Air at up to 8 bar moves this piston 5.55 mm in a 32 H7 bore, to drive a gripper's jaws through a ground 8 mm rod. Taking the rod's lower end as zero, with the piston down, a fixed rod guide 14 mm in diameter hangs to 8.25 mm above it and is the upper stop; the cylinder roof is at 15.25 mm. The lower stop is a cap face at 0.7 mm with a central well, 13 mm across and 6.3 mm deep. Air enters at 2.25 mm and at the roof. An M4 screw clamps piston to rod with 3.1 kN through a bonded seal, whose steel ring measures 5.4 to 7 mm across. It also carries a 28.5 × 2 O-ring and a 26 × 20 × 2 ring magnet for switches outside the bore, and 500 are wanted yearly.

The screw decides the alloy. Its 3.1 kN rests on a steel ring of π/4 × (7² − 5.4²) = 15.6 mm², so the seat sees about 200 MPa. That is nearly three quarters of the yield of 6061, too near for a preload that must last, so I take 7075-T6, turned from bar and hard anodised, with pilot and seats left bare.

The rod does the guiding, through an 8 H7 pilot. The rim is 31.75 mm and stays 0.11 mm a side off the bore once coated, so only the O-ring touches. Pilot and rim are turned in one holding to keep that gap even.

A 15 mm dish swallows the rod guide and stops on its end. Below, a 12 mm stem reaches into the cap's well with the screw head, and the shoulder of a 19 mm hub lands on the cap. The magnet lies in a pocket in the top face, and being a ring it works the switches at any angle.

The model, in build123d:

```python
"""Piston. Heights run up from the screw's seat, 2 mm below the rod's lower end."""

from build123d import *

RIM_CHAMFER = 0.5
EDGE_BREAK = 0.3
M4_CLEAR = 4.3
GUIDE_D = 8
BORE_D = 32
PISTON_PLAY, PISTON_DISC_T = 0.25, 6  # 0.11 a side after the coat, against 0.08 that the fits let it stray
STEM_D, STEM_H = 12, 2.7  # reaches into the cap's well
HUB_D, HUB_H = 19, 5.2  # its shoulder stops on the cap
DISH_D, DISH_Z = 15, 4.7  # takes the rod guide and stops on it
PILOT_D, PILOT_Z = GUIDE_D, 2  # H7, left bare of the coat; the rod's end seats on its floor
PISTON_GROOVE_D, PISTON_GROOVE_W = 28.6, 2.65
MAGNET_POCKET_D, MAGNET_POCKET_DEPTH = 26.3, 2.2
PISTON_D = BORE_D - PISTON_PLAY
PISTON_H = HUB_H + PISTON_DISC_T
PISTON_GROOVE_Z = HUB_H + PISTON_DISC_T / 2

pocket_z = PISTON_H - MAGNET_POCKET_DEPTH
with BuildPart() as piston:
    # stem, hub and disc outside; magnet pocket, dish and the rod's pilot inside
    with BuildSketch(Plane.XZ) as section:
        Polygon(
            (M4_CLEAR / 2, 0), (STEM_D / 2, 0), (STEM_D / 2, STEM_H), (HUB_D / 2, STEM_H), (HUB_D / 2, HUB_H),
            (PISTON_D / 2, HUB_H), (PISTON_D / 2, PISTON_H), (MAGNET_POCKET_D / 2, PISTON_H), (MAGNET_POCKET_D / 2, pocket_z),
            (DISH_D / 2, pocket_z), (DISH_D / 2, DISH_Z), (PILOT_D / 2, DISH_Z), (PILOT_D / 2, PILOT_Z),
            (M4_CLEAR / 2, PILOT_Z), align=None)
        chamfer(section.vertices().group_by(Axis.X)[-1], RIM_CHAMFER)
        mouths = [(STEM_D / 2, 0), (MAGNET_POCKET_D / 2, PISTON_H), (DISH_D / 2, pocket_z), (PILOT_D / 2, DISH_Z)]
        chamfer([section.vertices().sort_by_distance((*at, 0))[0] for at in mouths], EDGE_BREAK)
        with Locations((PISTON_GROOVE_D / 2, PISTON_GROOVE_Z)):
            Rectangle(PISTON_D, PISTON_GROOVE_W, align=(Align.MIN, Align.CENTER), mode=Mode.SUBTRACT)
    revolve(axis=Axis.Z)

result = piston.part
```
